- Closes a robot's shoulder socket over a steel ball of 30 mm. Left and right, two a year.
- Datum: the ball's centre. In mid-range the arm points along -z.
- The fixed half of the socket ends in the plane x = 0; the cap covers the side x < 0. Two M4 threads in the fixed half, at y = ±12 and z = 18, take M4 x 16 bolts with 9 mm washers.
- The ball's neck, 9 mm thick, swings 75° each way toward ±y and 50° each way toward ±x.
- The arm's bone starts 31 mm from the centre.
- Three muscles can press the ball into the cap with up to 560 N along -x.
- The joint is assembled with the ball in place. It runs dry, indoors.

The bolts are all on one side of the ball, so the cap tries to hinge open about its edge at z = 27. The force acts 27 mm from that edge and the bolts only 9 mm, so they carry three times 560 N, or 840 N each. Under a 9 mm washer that presses on the nylon with about 18 MPa. I seat the heads on solid material 8 mm from the joint plane, in 9.6 mm counterbores.

The cup is 54 mm across and 21 mm deep. Its hollow of 30.3 mm gives the ball 0.3 mm of play and leaves nearly 6 mm of wall behind it.

The neck hides about 17.5° of the ball to each side, so it needs 92.5° toward ±y and 67.5° toward x. The mouth opens 96° toward ±y and 70° toward x, which is enough; at 67° the neck would strike the cap's rim about 1° before the end of its swing. Toward +x the neck meets the rim of the fixed half, so I ask that part's designer to open its mouth 70° as well. The cap is symmetrical about y = 0, so one shape fits both shoulders.

This wedge cut into a sphere is simple to sinter in PA12. The hinge load on the bolts remains to be tested.

The model, in FreeCAD:

```python
"""Shoulder cap."""

import math
import FreeCAD as App
import Part
from FreeCAD import Vector

X = Vector(1, 0, 0)
IN = Vector(-1, 0, 0)
ORIGIN = Vector(0, 0, 0)
PLAY = 0.3  # between a sintered face and what moves on it
BALL_D = 30
SOCKET_R = 27
SHOULDER_OPEN = (96, 70)  # the mouth's half angles, toward y and toward x: they clear the neck at the ends of its swing
SHOULDER_SCREWS, SHOULDER_SEAT = [(-12, 18), (12, 18)], 8


def block(x0, x1, y0, y1, z0, z1):
    return Part.makeBox(x1 - x0, y1 - y0, z1 - z0, Vector(x0, y0, z0))


def profile(*points):
    """The face in the XZ plane with the corners (x, z)."""
    corners = [Vector(x, 0, z) for x, z in points]
    return Part.Face(Part.makePolygon(corners + corners[:1]))


def shoulder_socket():
    """Two shallow cups that face each other along x, and the bridge between them; then the room for ball and neck."""
    forward, sideways = SHOULDER_OPEN
    wide, deep = 40 * math.tan(math.radians(sideways)), 40
    section = profile((2, -1), (wide, -deep), (-wide, -deep), (-2, -1))
    mouth = section.rotated(ORIGIN, X, -forward).revolve(ORIGIN, X, 2 * forward)
    outline = [(0, -21), (12, -20), (22, -14), (SOCKET_R, -8), (SOCKET_R, 8), (22, 14), (12, 20), (0, 21)]
    cup = profile(*[(x, -r) for r, x in outline]).revolve(ORIGIN, X, 360)
    # the ball's poles lie along y, in the mouth, and its seam toward +x, outside the cap
    ball = Part.makeSphere((BALL_D + PLAY) / 2).rotated(ORIGIN, X, 90)
    return cup, [mouth, ball]


def screw_hole(y, z):
    """The hole for the shank and, from the seat outward, the room for the head."""
    shank = Part.makeCylinder(2.25, SHOULDER_SEAT + 1, Vector(1, y, z), IN)
    head = Part.makeCylinder(4.8, 22 - SHOULDER_SEAT, Vector(-SHOULDER_SEAT, y, z), IN)
    return shank.fuse(head)


cup, hollows = shoulder_socket()
cap = cup.cut(block(0, 30, -30, 30, -30, 30))
for hollow in hollows:
    cap = cap.cut(hollow)
for y, z in SHOULDER_SCREWS:
    cap = cap.cut(screw_hole(y, z))

result = cap.removeSplitter()
Part.show(result)
```
